This is the rear half of the housing on top of a robot's mast. It holds two loudspeakers and half of each push button's seat. Datum: the mast's axis and the housing's lower edge; y points backwards.

- Mast below: oval 170 x 100 mm, cut flat at y = 24, the flat's two corners rounded 5 mm. A light ring on top, at z = 174, has the full oval. The housing must blend the two.
- Front half: meets this one at y = 0. Its screw bosses end at y = -14, at x = ±58, z = 144 and x = ±64, z = 13, with pilots for 3.5 mm screws.
- Buttons: 22 mm bodies with 45 mm heads, facing sideways at x = ±124, z = 88, centred on the joint.
- Loudspeakers: at x = ±27, z = 35; screw ears 19 mm above and below, bearing at y = 17.5. Each sounds through an opening 38 mm wide and 22 mm high, inside a gasket of 44 x 28 mm that bears on the back wall.
- Sound must get out backwards. Screw heads should not stand out.
- Indoors; 1,500 a year.

A double-curved housing with many bosses is a job for moulded ABS, here with a 2.5 mm wall. Everything is arranged to be drawn straight backwards.

The back is flat at y = 24 up to z = 70, in line with the mast. It then sweeps out on a 61 mm radius and reaches the full oval at z = 122.5, well below the light ring. The flat's two upright edges are rounded 5 mm, like the mast's corners; sharp ones would stand 0.9 mm out over these. The rounding runs on along the sweep's edge. Inside, the edges stay sharp to clear the steel frame on the mast's top, so the wall thins to 2 mm there.

A stub on each side carries half of a button's seat. It is 45.6 mm across at its end, just over the button's head, and flares to 50.6 mm at the root. The 22.5 mm hole is split by the joint, so the buttons are laid in before the halves close. IEC 60947-5-1 asks for 22.3 to 22.7 mm for such buttons, so a 22.2 mm hole would be 0.1 mm too small. The front half's designer is asked for 22.5 mm too.

Four posts reach forward to y = -14 and meet the front bosses. Each is a deep well with a 2.5 mm floor and a 3.9 mm hole, so the screw heads sit out of sight.

Small bosses at y = 17.5 take the loudspeakers. The back has 126 holes of 2.2 mm in 21 columns and 6 rows. Only 64 of them, 8 columns by 4 rows for each loudspeaker, lie over the openings, so at most 64 x 3.8 = 243 mm² is open for the sound. The others only fill out the pattern.

CAD program (FreeCAD, mm):

```python
"""Head rear. Here z counts from the floor; the housing's lower edge, the brief's datum, is at HEAD_Z."""

import FreeCAD as App
import Part
from FreeCAD import Vector
import math

SIDES = (1, -1)
DRAFT = 1  # degrees
MAST_W = 170
MAST_D = 100
MAST_BACK = 24
HEAD_Z = 1142
HEAD_WALL = 2.5
HALO_Z = 1316
SCOOP_Z = 1212
SCOOP_R = 61
BACK_R = 5  # as the mast's corners
STUB_Z = 1230
STUB_X = 124
STUB_R = 22.8
STUB_ROOT = 76
STUB_FLARE = 2.5
STUB_DRAFT = 0.4
HEAD_SCREWS, HEAD_JOINT = [(s * x, z) for s in SIDES for x, z in ((58, 1286), (64, 1155))], -14
GRILLE_Z, GRILLE_PITCH, GRILLE_COUNT, SPEAKER_X, SPEAKER_EAR = 1177, 5, (21, 6), 27, 19
PANEL_HOLE = 22.5  # for 22 mm buttons; IEC 60947-5-1 asks for 22.3 to 22.7


def pin(at, d, length, draft=DRAFT, way=1):
    """A boss or core pin: d across at its tip, growing toward its root along y."""
    root_r = d / 2 + length * math.tan(math.radians(draft))
    return Part.makeCone(d / 2, root_r, length, at, Vector(0, way, 0))


def oval(inset, z):
    r = MAST_D / 2 - inset
    s = (MAST_W - MAST_D) / 2
    return Part.Face(Part.Wire([
        Part.LineSegment(Vector(-s, -r, z), Vector(s, -r, z)).toShape(),
        Part.Arc(Vector(s, -r, z), Vector(s + r, 0, z), Vector(s, r, z)).toShape(),
        Part.LineSegment(Vector(s, r, z), Vector(-s, r, z)).toShape(),
        Part.Arc(Vector(-s, r, z), Vector(-s - r, 0, z), Vector(-s, -r, z)).toShape(),
    ]))


def scoop(inset):
    r = SCOOP_R + inset
    y = MAST_BACK + SCOOP_R
    x, low = -MAST_W, SCOOP_Z - 200
    start, end = Vector(x, y - r, SCOOP_Z), Vector(x, y + r, SCOOP_Z)
    profile = Part.Wire([
        Part.Arc(start, Vector(x, y, SCOOP_Z + r), end).toShape(),
        Part.LineSegment(end, Vector(x, y + r, low)).toShape(),
        Part.LineSegment(Vector(x, y + r, low), Vector(x, y - r, low)).toShape(),
        Part.LineSegment(Vector(x, y - r, low), start).toShape(),
    ])
    return Part.Face(profile).extrude(Vector(2 * MAST_W, 0, 0))


def head_body(inset):
    """The head's outer body or, with an inset, its room: an oval, scooped flat behind, with a stub on each side."""
    past = 40 * bool(inset)
    body = oval(inset, HEAD_Z - past).extrude(Vector(0, 0, HALO_Z - HEAD_Z + 2 * past))
    body = body.cut(scoop(inset)).removeSplitter()
    if not inset:  # the rounding runs on along the sweep; the room stays sharp, to clear the frame on the mast
        edges = [
            e for e in body.Edges
            if len(e.Vertexes) == 2
            and e.BoundBox.ZLength > 1
            and all(abs(v.Y - MAST_BACK) < 0.01 for v in e.Vertexes)
        ]
        body = body.makeFillet(BACK_R, edges)
    r, x = STUB_R - inset, STUB_X - inset
    stubs = []
    for s in SIDES:
        way = Vector(s, 0, 0)
        flank = Part.makeCone(r + STUB_FLARE, r, x - STUB_DRAFT - STUB_ROOT, Vector(s * STUB_ROOT, 0, STUB_Z), way)
        end = Part.makeCone(r, 0, STUB_DRAFT, Vector(s * (x - STUB_DRAFT), 0, STUB_Z), way)
        stubs.append(flank.fuse(end))
    return body.multiFuse(stubs).removeSplitter()


def head_shell():
    shell = head_body(0).cut(head_body(HEAD_WALL))
    # the holes for the two buttons
    shell = shell.cut(Part.makeCylinder(PANEL_HOLE / 2, 2 * STUB_X + 2, Vector(-STUB_X - 1, 0, STUB_Z), Vector(1, 0, 0)))
    half = Part.makeBox(2 * MAST_W, MAST_D, HALO_Z - HEAD_Z + 20, Vector(-MAST_W, 0, HEAD_Z - 10))
    return shell.common(half).removeSplitter()


def within_head(shapes):
    body = head_body(HEAD_WALL / 2)
    return [shape.common(body) for shape in shapes]


def head_wells():
    return [pin(Vector(x, HEAD_JOINT + HEAD_WALL, z), 7.2, 75, 0.6) for x, z in HEAD_SCREWS]


SPEAKER_Y = MAST_BACK - HEAD_WALL - 4
SPEAKER_SCREWS = [(s * SPEAKER_X, GRILLE_Z + t * SPEAKER_EAR) for s in SIDES for t in SIDES]

part = head_shell()
part = part.multiFuse(within_head([pin(Vector(x, HEAD_JOINT, z), 10.4, 75, 0.6) for x, z in HEAD_SCREWS]))
part = part.removeSplitter()
part = part.cut(head_wells())
part = part.cut([
    Part.makeCylinder(3.9 / 2, HEAD_WALL + 1, Vector(x, HEAD_JOINT - 0.5, z), Vector(0, 1, 0))
    for x, z in HEAD_SCREWS
])
part = part.multiFuse([pin(Vector(x, SPEAKER_Y, z), 4.6, 5) for x, z in SPEAKER_SCREWS]).removeSplitter()
part = part.cut([pin(Vector(x, SPEAKER_Y + 5.2, z), 1.7, 6, 0.5, -1) for x, z in SPEAKER_SCREWS])

columns, rows = GRILLE_COUNT
part = part.cut([
    Part.makeCylinder(
        1.1,
        HEAD_WALL + 2,
        Vector(
            (i - (columns - 1) / 2) * GRILLE_PITCH,
            MAST_BACK - HEAD_WALL - 1,
            GRILLE_Z + (j - (rows - 1) / 2) * GRILLE_PITCH,
        ),
        Vector(0, 1, 0),
    )
    for i in range(columns)
    for j in range(rows)
])

result = part.removeSplitter()
Part.show(result)
```
